Former for a 24 V valve coil, which also guides the armature and holds pilot air. Datum: coil axis, x = 0 at the pole plate.

- Winding: 8,800 turns of 0.06 mm wire, always on, 0.39 W.
- Two brass pins, 0.8 × 5 mm, take the wire's ends and two leads toward −y.
- Pole plate: collar 5.85 mm across, 1.3 mm high; O-ring 7.2 × 1 mm round it.
- Armature 4.5 mm across, from x = −5 to 6, sliding 0.2 mm; its flange at x = −5 has 0.21 mm all round in the plastic pilot body. It must not rub in the pole plate's 4.85 mm hole, which begins at x = −1.
- Fixed core 4.55 mm across, with an O-ring 4.5 × 1 mm at the rear.
- Yoke: back at x = 26, its edge at z = 4.5; legs 4.6 mm wide, 12.6 mm apart in y. The bobbin must not turn in it.
- 7 bar inside, −10 to 50 °C.
- 200,000 a year.

One moulding has to be coil former, slide and pressure tube. Glass-filled polyamide stands the coil's warmth and the heat of soldering at the pins, which are moulded in.

The 4.7 mm bore leaves the armature 0.1 mm all round, less than the 0.175 mm in the pole plate. That alone would not keep it off the steel: tilted in the 4.5 mm of bore that it fills, it would stand 0.1 + 0.2 × 2.5 / 4.5 = 0.21 mm off the axis at the plate's front. Its flange touches the pilot body first. Even with the bobbin 0.05 mm off centre on the collar, the most at the plate is 0.15 + 0.06 × 2.5 / 6.5 = 0.173 mm. So at the drawn sizes it rubs on plastic and the magnetic gap stays open, but with nothing to spare: 0.01 mm more play in the bore or round the flange puts it on the steel. Mouldings vary by more than that, so the armature's flange must grow from 6.5 to 6.7 mm across. With 0.11 mm all round it, the most at the plate is 0.15 − 0.04 × 2.5 / 6.5 = 0.135 mm, which leaves 0.04 mm. The tube wall is 0.8 mm; 7 bar stresses it by 0.7 × 2.35 / 0.8 = 2.1 N/mm². Between the flanges, 21 mm of length wound to 10.8 mm diameter gives 47 mm² for 25 mm² of copper.

Both O-ring seats leave 0.75 mm for a 1 mm cord, a squeeze of 25%. Slides that meet in the bore form them, so no parting line crosses a seal.

The pin posts start 2.5 mm from the centre plane, 0.2 mm clear of the yoke's legs. Slots in the flanges lead the wire out to them. A small key at the rear stands 0.05 mm off the yoke's edge and stops rotation.

CAD program (CadQuery, mm):

```python
"""Bobbin."""

import cadquery as cq

FACE_SEAL = 0.75
SHEET = 1
COLLAR_H = 1.3
BOBBIN_L = 26
BOBBIN_BORE = 4.7
TUBE_D = 6.3
FLANGE_D = 11.4
FLANGE_T = 2.5
WINDING_L = BOBBIN_L - 2 * FLANGE_T
POST_X, POST_Y, POST_Z, POST_HOLE, WIRE_Z = (1.2, BOBBIN_L - 1.2), -6.5, 4.2, 2.4, 3.2  # a post on each flange holds a pin for the winding's end
SOLDER_PIN_D = 0.8
ARMATURE_D = 4.5
CORE_GROOVE = 1.35


def groove(x, width, rim, root):
    return [(x - width / 2, rim), (x - width / 2, root), (x + width / 2, root), (x + width / 2, rim)]


POLE_HOLE = ARMATURE_D + 0.35
YOKE_BACK = (8, 9)
CORE_D = BOBBIN_BORE - 0.15

bore, flange, collar, gland = BOBBIN_BORE / 2, FLANGE_D / 2, (POLE_HOLE + SHEET) / 2 + 0.05, CORE_D / 2 + FACE_SEAL
front = [(COLLAR_H + 0.2, bore), (COLLAR_H + 0.2, collar), (FACE_SEAL, collar), (FACE_SEAL, 4.7), (0, 4.7), (0, flange)]
rear = [(BOBBIN_L, flange), (BOBBIN_L, gland), (BOBBIN_L - CORE_GROOVE, gland), (BOBBIN_L - CORE_GROOVE, bore)]
bobbin = (
    cq.Workplane("XY")
    .polyline([*front, *groove(BOBBIN_L / 2, WINDING_L, flange, TUBE_D / 2), *rear])
    .close()
    .revolve(360, (0, 0, 0), (1, 0, 0))
)

# posts
post = (
    cq.Workplane("YZ")
    .polyline([(POST_Y, 2.5), (-4.6, 2.5), (-3.6, 3.9), (-1.5, 5.4), (POST_Y, 5.4)])
    .close()
    .extrude(FLANGE_T)
)
bobbin = bobbin.union(post).union(post.translate((BOBBIN_L - FLANGE_T, 0, 0)))
pin_holes = (
    cq.Workplane("XZ", origin=(0, POST_Y, 0))
    .pushPoints([(x, POST_Z) for x in POST_X])
    .circle(SOLDER_PIN_D / 2)
    .extrude(-POST_HOLE)
)
bobbin = bobbin.cut(pin_holes)

# slots for the winding's ends
slots = (
    cq.Workplane("XY", origin=(0, -1 - FLANGE_D / 2, WIRE_Z))
    .pushPoints([(FLANGE_T - 0.3, 0), (BOBBIN_L - FLANGE_T + 0.3, 0)])
    .box(0.6, FLANGE_D, 0.8)
)
bobbin = bobbin.cut(slots)

# a key against the yoke's edge
key = cq.Workplane("XY").box(0.8, 3.6, 0.8).translate((BOBBIN_L + 0.4, 0, YOKE_BACK[1] / 2 + 0.45))
bobbin = bobbin.union(key)

result = bobbin
```
